Four of these quarter circles, butted end to end, make the level track on which the feet of four instrument arms are set by hand to any azimuth, read to one degree; 160 are needed a year, for dry laboratories. Measured from the ring's axis and the underside, each is held down to M6 threads in 25 mm wide posts at (312.5, ±37.5), (287.5, ±137.5) and (237.5, ±212.5) mm, with a millimetre of radial error to absorb, while the feet slide on a top face at 12 mm, grip 60 degree undercut flanks whose upper edges lie at radii 297 and 331 mm, and pass over everything else at 6.3 mm, out to radius 349 mm. An arm pulls up on the outer flank with about 120 N, and its clamp presses the inner flank with up to 1.1 kN.

The feet dictate the dovetail, so the free choices are the ledge, the screw seats and the scale. I mill the segment from 6061-T6 plate: 160 a year do not repay a die, and the quarter weighs only about 0.75 kg.

The ledge is 6 mm high, which leaves 0.3 mm under the passing feet. It runs from radius 285 to 350 mm, so the rim shows just outside a foot. Ticks 0.4 mm deep mark each degree on rim and ledge, 6.1 mm apart at the rim, with longer ones every five on the ledge.

All six screws fall under the sliding face. Their heads therefore sink into pockets with a seat at 5.5 mm, and a 6 mm high M6 head ends 0.5 mm below the top. Pockets and holes are slots, 4 mm longer radially than they are wide, which takes up the posts' error. A 0.8 mm upright land keeps the dovetail's upper edges from being sharp.

The model, in CadQuery:

```python
"""Ring segment."""

import math
import cadquery as cq

CLEARANCE = {1.6: 1.8, 2: 2.4, 2.5: 2.9, 3: 3.4, 4: 4.5, 5: 5.5, 6: 6.6}
RING_RI, RING_RO, LEDGE_H = 285, 350, 6
TRACK_RI, TRACK_RO, TRACK_H, TRACK_LAND, DOVETAIL = 297, 331, 12, 0.8, 60
RING_SCREWS = [(x, side * y) for x, y in ((312.5, 37.5), (287.5, 137.5), (237.5, 212.5)) for side in (1, -1)]
RING_SEAT, RING_ADJUST = 5.5, 4
TICK_W, TICK_DEPTH, RING_TICKS, LEDGE_TICK_RO = 1.6, 0.4, [k - 44.5 for k in range(90)], 348.5
LEDGE_TICKS = [(a, 8 if k % 5 == 2 else 5) for k, a in enumerate(RING_TICKS)]  # angle and length
RIM_TICK_R = RING_RO + TICK_W / 2 - TICK_DEPTH


def polar(r, degrees):
    """The place at r in that direction, turned to face outwards."""
    a = math.radians(degrees)
    return cq.Location((r * math.cos(a), r * math.sin(a), 0), (0, 0, 1), degrees)


def flank(z):
    """How far the dovetail's flank lies behind the track's edge at height z."""
    return (TRACK_H - TRACK_LAND - z) / math.tan(math.radians(DOVETAIL))


def slots(length, width, places, start, end):
    """Upright slots from height start to height end."""
    return cq.Workplane("XY").workplane(offset=start).pushPoints(places).slot2D(length, width).extrude(end - start)


ticks = True

root, neck = flank(LEDGE_H), TRACK_H - TRACK_LAND
section = [(RING_RI, 0), (RING_RO, 0), (RING_RO, LEDGE_H), (TRACK_RO - root, LEDGE_H), (TRACK_RO, neck), (TRACK_RO, TRACK_H),
           (TRACK_RI, TRACK_H), (TRACK_RI, neck), (TRACK_RI + root, LEDGE_H), (RING_RI, LEDGE_H)]
at_screws = [polar(math.hypot(x, y), math.degrees(math.atan2(y, x))) for x, y in RING_SCREWS]

result = (
    cq.Workplane("XZ")
    .polyline(section)
    .close()
    .revolve(90, (0, 0, 0), (0, 1, 0))
    .rotate((0, 0, 0), (0, 0, 1), -45)
    .cut(slots(11 + RING_ADJUST, 11, at_screws, RING_SEAT, TRACK_H))
    .cut(slots(CLEARANCE[6] + RING_ADJUST, CLEARANCE[6], at_screws, 0, RING_SEAT))
)

if ticks:  # every degree, on the rim and on the ledge
    rim_ticks = cq.Workplane("XY").pushPoints([polar(RIM_TICK_R, a) for a in RING_TICKS]).circle(TICK_W / 2).extrude(LEDGE_H)
    result = result.cut(rim_ticks)
    for length in sorted({length for _, length in LEDGE_TICKS}):
        places = [polar(LEDGE_TICK_RO - length / 2, a) for a, long in LEDGE_TICKS if long == length]
        result = result.cut(slots(length, TICK_W, places, LEDGE_H - TICK_DEPTH, LEDGE_H))
```
